- Two of these hang one behind the other from a lifting crosshead. Each guides a spring that carries part of a patient's weight.
- Datum: the crosshead's underside. The crosshead is 16 mm thick, with a 6.6 mm hole over each rod.
- A spring seat, a washer 6.4 × 36 × 3, is held 242 mm below the datum.
- A shelf slides along the rod on a thin-walled plain bush, pressed into a 12 mm bore. It travels 100 mm.
- The spring is 28 mm inside. A plastic sleeve round the rod, 25 mm outside with a 10.2 mm bore, stands on the spring seat and keeps the spring straight.
- Pull on each rod: 660 N with a patient hanging, 3,000 N at the lift's peak. Separate rails take side loads.
- No grease; 200 a year.

A standard bush with a 1 mm wall in a 12 mm bore leaves 10 mm for the rod. That is a stock size of bright bar, so the outside needs no machining. I choose 303 stainless: it taps easily and runs bare in the bush, with no coating to wear off.

The bar is sawn a little long, and both ends are faced square in the lathe to 242 mm, the distance between crosshead and spring seat. The upper face sets the rod's direction: 0.1 mm out of square across its 10 mm would put the foot 2.4 mm off, and the bush would bind. Each end is tapped M6, 18 mm deep. An M6 × 30 through the crosshead engages 14 mm and an M6 × 16 through the washer 13 mm, so neither bottoms.

At 3,000 N the tapped section, 50 mm², sees 60 MPa, and the screw's 20 mm² core 150 MPa. Both lie well below yield.

The model, in OpenSCAD:

```openscad
// Float rod; z runs up from the spring seat to the crosshead's underside, which is at ROD_L.

$fn = 96;

ROD_D = 10;
YOKE_UNDER = 134;
SHELF_UNDER = 74;
HIP_Z = 856;
ARM_RISE = 106;
PELVIS_Z = HIP_Z + ARM_RISE;
FLOAT_FITTED = 182;
ROD_FOOT = PELVIS_Z + SHELF_UNDER - FLOAT_FITTED;
ROD_L = PELVIS_Z + YOKE_UNDER - ROD_FOOT;
HOLE_D = 6;
HOLE_DEPTH = 18;
eps = 0.01;

module disc(diameter, low, high) {
    translate([0, 0, low])
        cylinder(d = diameter, h = high - low);
}

difference() {
    disc(ROD_D, 0, ROD_L);
    disc(HOLE_D, ROD_L - HOLE_DEPTH, ROD_L + eps);
    disc(HOLE_D, -eps, HOLE_DEPTH);
}
```
